This part is the whole of a disposable 96-well V-bottom microplate. Datum: centre of the resting plane, z up.

- Nests take a foot 127.76 × 85.48 mm, 2.41 mm high. Above it, stackers leave 124.5 × 82.3 mm.
- Pipettes descend on 12 × 8 axes at 9 mm pitch, A1 at x −49.5, y +31.5. Users must recognise that corner.
- Wells hold 0.3 mL and seal singly under film up to 0.3 mm thick, lying at z 14.35.
- Gripper wedges (90°, nose R1) squeeze either pair of opposite sides with 10 N, at ±27 mm from the centre lines.
- An identical plate stacks on top, off the film, shifting 0.5 mm at most.
- Spinning loads the full plate with up to 1,140 N, over a pad whose top is at z 1.

It meets DMSO, bleach, ethanol, −80 °C and 121 °C steam. Keep 1 mm clear below the wells. Yearly need: 1,000,000.

DMSO and 121 °C steam together rule out polycarbonate and polystyrene, so the plate is medical polypropylene. A million a year justifies an injection mould, parted flat at the foot and drafted so that it needs no slides.

A 6.8 mm bore over an 80° cone gives 0.35 mL to the brim. Separate rims, 0.75 mm high, carry the film.

The 1 mm deck cannot span under 1,140 N. Webs along the inner rows and columns therefore form a flat grid at z 1.2, just below the cone tips, which settles on the pad.

The plate above stands on the deck at z 13.6, so its grid clears the rims by 0.45 mm. Rails 0.55 mm high, broken by 7 mm gaps, hold its notch walls to 0.3 mm of play.

Eight V notches take the wedges, each backed by a rib that forks to two wells. Three cut skirt corners leave the square one to mark A1.

The part in build123d (millimetres):

```python
"""Plate."""

from functools import cache
from math import cos, radians, sin, tan
from build123d import *

LENGTH, WIDTH, HEIGHT = 127.76, 85.48, 14.35
FLANGE_H = 2.41
FLANGE_R = 2.5
WALL = 1.2  # skirt and flange; the flange is hollow underneath
DECK_T = 1
CLEAR = 1.2  # under the well field; ANSI/SLAS 2 asks for 1 or more
DRAFT = 1
EDGE_R = 0.3
LEDGE = 1.8
SKIRT_R = 1.2
CORNER_CUT = 7
NOTCH_AT = 27
NOTCH_DEPTH = 3.5
NOTCH_R = 0.7
NOTCH_BLEND = 3  # rounds each flank into the skirt
COLUMNS, ROWS, PITCH = 12, 8, 9
WELL_X, WELL_Y = (COLUMNS - 1) * PITCH / 2, (ROWS - 1) * PITCH / 2  # outer wells
BORE = 6.8  # at the deck
WELL_WALL = 0.7
WELL_DEPTH = 12.6  # to the cone's sharp point
CONE = 80  # included angle
APEX_R = 0.5
ROOT_R = 0.2  # where wells and rims meet the deck
RIM_D = 8.3
RIM_H = 0.75
MOUTH = 7.3  # narrows to the bore over the rim's height, and leads tips and mat plugs in
DECK_Z = HEIGHT - RIM_H
RAIL_L, RAIL_W, RAIL_H = 107.5, 0.8, 0.55
RAIL_GAP = 7
RAIL_R = 0.2  # leads the next plate in
RIB_T, RIB_H = 0.75, 9
RIB_DRAFT = 0.5
FORK = 38  # each rib forks toward the axes of two outer wells, at this angle to their line
FORK_L = PITCH / 2 / cos(radians(FORK))
RIB_END = FORK_L * sin(radians(FORK))
WEB_T = 0.5
WEB_PAST = 1.5  # beyond the axes of the outer wells
SIDES = (-1, 1)
NOTCHES = [(i * NOTCH_AT, j * WIDTH / 2) for i in SIDES for j in SIDES]
NOTCHES += [(i * LENGTH / 2, j * NOTCH_AT) for i in SIDES for j in SIDES]
RIBS = [Location((i * NOTCH_AT, j * (WELL_Y + RIB_END)), 90 * j) for i in (-1, 0, 1) for j in SIDES]
RIBS += [Location((i * (WELL_X + RIB_END), j * NOTCH_AT), 90 - 90 * i) for i in SIDES for j in SIDES]
SLOPE = tan(radians(DRAFT))
DOWN = Plane.XY.rotated((180, 0, 0))
CEILING = DOWN.offset(DECK_T - DECK_Z)


def frame(inset, top):
    """Flange and skirt as one notched block up to top, with its faces set in by inset."""
    side = 2 * (NOTCH_DEPTH * sin(radians(45)) + HEIGHT * SLOPE + inset)
    with BuildPart() as notches:
        with BuildSketch(DOWN.offset(-HEIGHT)) as vees:
            with Locations(NOTCHES):
                Rectangle(side, side, rotation=45)
            roots = [v for v in vees.vertices() if abs(v.X) < LENGTH / 2 - LEDGE and abs(v.Y) < WIDTH / 2 - LEDGE]
            fillet(roots, NOTCH_R + inset)
        extrude(amount=HEIGHT, taper=DRAFT)
    with BuildPart() as flange:
        with BuildSketch():
            RectangleRounded(LENGTH - 2 * inset, WIDTH - 2 * inset, FLANGE_R - inset)
        extrude(amount=FLANGE_H - inset, taper=DRAFT)
        fillet(flange.faces().sort_by(Axis.Z)[-1].edges(), EDGE_R)
        add(notches.part, mode=Mode.SUBTRACT)
    with BuildPart() as block:
        with BuildSketch(Plane.XY.offset(FLANGE_H - inset)) as skirt:
            Rectangle(LENGTH - 2 * LEDGE, WIDTH - 2 * LEDGE)
            chamfer([v for v in skirt.vertices() if v.X > 0 or v.Y < 0], CORNER_CUT)
            if inset:
                offset(amount=-inset)
            fillet(skirt.vertices(), SKIRT_R)
        extrude(amount=top - FLANGE_H + inset, taper=DRAFT)
        add(notches.part, mode=Mode.SUBTRACT)
        fillet(block.edges(Select.NEW).filter_by(Plane.XY, reverse=True), NOTCH_BLEND - inset)
        fillet(block.faces().sort_by(Axis.Z)[-1].edges(), EDGE_R)
        add(flange.part)
    return block.part


def well(wall):
    """A well's inside from the deck down to the V, grown by wall."""
    r = BORE / 2 + wall
    tip = HEIGHT - WELL_DEPTH - wall / sin(radians(CONE / 2))
    flare = tan(radians(CONE / 2))
    rise = (r - (DECK_Z - tip) * SLOPE) / (flare - SLOPE)
    with BuildPart() as body:
        with BuildSketch(Plane.XZ) as section:
            with BuildLine():
                Polyline((0, tip), (rise * flare, tip + rise), (r, DECK_Z), (0, DECK_Z))
                mirror(about=Plane.YZ)
            make_face()
            fillet(section.vertices().sort_by(Axis.Y)[0], APEX_R + wall)
            split(bisect_by=Plane.YZ)
        revolve(axis=Axis.Z)
    return body.part


@cache
def underside():
    """The open room under the deck, round the wells and ribs."""
    room, cup = frame(WALL, DECK_Z - DECK_T), well(WELL_WALL)
    web_h = DECK_Z - DECK_T - CLEAR
    with BuildPart() as hollow:
        add(room)
        # Wells, blended into the deck
        with GridLocations(PITCH, PITCH, COLUMNS, ROWS):
            add(cup, mode=Mode.SUBTRACT)
        fillet(hollow.faces().sort_by(Axis.Z)[-1].inner_wires().edges(), ROOT_R)
        # Webs along the rows
        with BuildSketch(CEILING):
            with GridLocations(PITCH, PITCH, 1, ROWS - 2):
                Rectangle(2 * (WELL_X + WEB_PAST), WEB_T)
        extrude(amount=web_h, taper=RIB_DRAFT, mode=Mode.SUBTRACT)
        # Webs along the columns
        with BuildSketch(CEILING):
            with GridLocations(PITCH, PITCH, COLUMNS - 2, 1):
                Rectangle(WEB_T, 2 * (WELL_Y + WEB_PAST))
        extrude(amount=web_h, taper=RIB_DRAFT, mode=Mode.SUBTRACT)
        # Forked ribs from the skirt to the outer wells
        with BuildSketch(CEILING):
            with Locations(RIBS):
                Rectangle(LENGTH / 2 - WELL_X, RIB_T, align=(Align.MIN, Align.CENTER))
                for i in SIDES:
                    Rectangle(FORK_L - WEB_T, WEB_T, i * (90 + FORK), align=(Align.MIN, Align.CENTER))
        extrude(amount=RIB_H, taper=RIB_DRAFT, mode=Mode.SUBTRACT)
    return hollow.part


@cache
def topside():
    """The plate with its rails, rims and bores, still solid underneath."""
    block, bore = frame(0, DECK_Z), well(0)
    rail_z = DECK_Z - EDGE_R
    rail_y = WIDTH / 2 - LEDGE - (rail_z - FLANGE_H) * SLOPE - RAIL_W / 2
    with BuildPart() as plate:
        add(block)
        # Rails, flush with the skirt; the back one runs on into the square corner
        with BuildSketch(Plane.XY.offset(rail_z)):
            with Locations((0, -rail_y)):
                Rectangle(RAIL_L, RAIL_W)
            with Locations((-CORNER_CUT / 2, rail_y)):
                Rectangle(RAIL_L + CORNER_CUT, RAIL_W)
            with Locations(NOTCHES):
                Rectangle(RAIL_GAP, RAIL_GAP, mode=Mode.SUBTRACT)
        extrude(amount=EDGE_R + RAIL_H, taper=DRAFT)
        fillet(plate.edges().group_by(Axis.Z)[-1], RAIL_R)
        # Rims, blended into the deck
        with BuildSketch(Plane.XY.offset(DECK_Z)):
            with GridLocations(PITCH, PITCH, COLUMNS, ROWS):
                Circle(RIM_D / 2)
        extrude(amount=RIM_H, taper=DRAFT)
        fillet(plate.edges(Select.LAST).group_by(Axis.Z)[0], ROOT_R)
        # Wells and their mouths
        with GridLocations(PITCH, PITCH, COLUMNS, ROWS):
            add(bore, mode=Mode.SUBTRACT)
            with Locations((0, 0, DECK_Z + RIM_H / 2)):
                Cone(BORE / 2, MOUTH / 2, RIM_H, mode=Mode.SUBTRACT)
    return plate.part


solid, hollow = topside(), underside()
with BuildPart() as plate:
    add(solid)
    add(hollow, mode=Mode.SUBTRACT)

result = plate.part
```
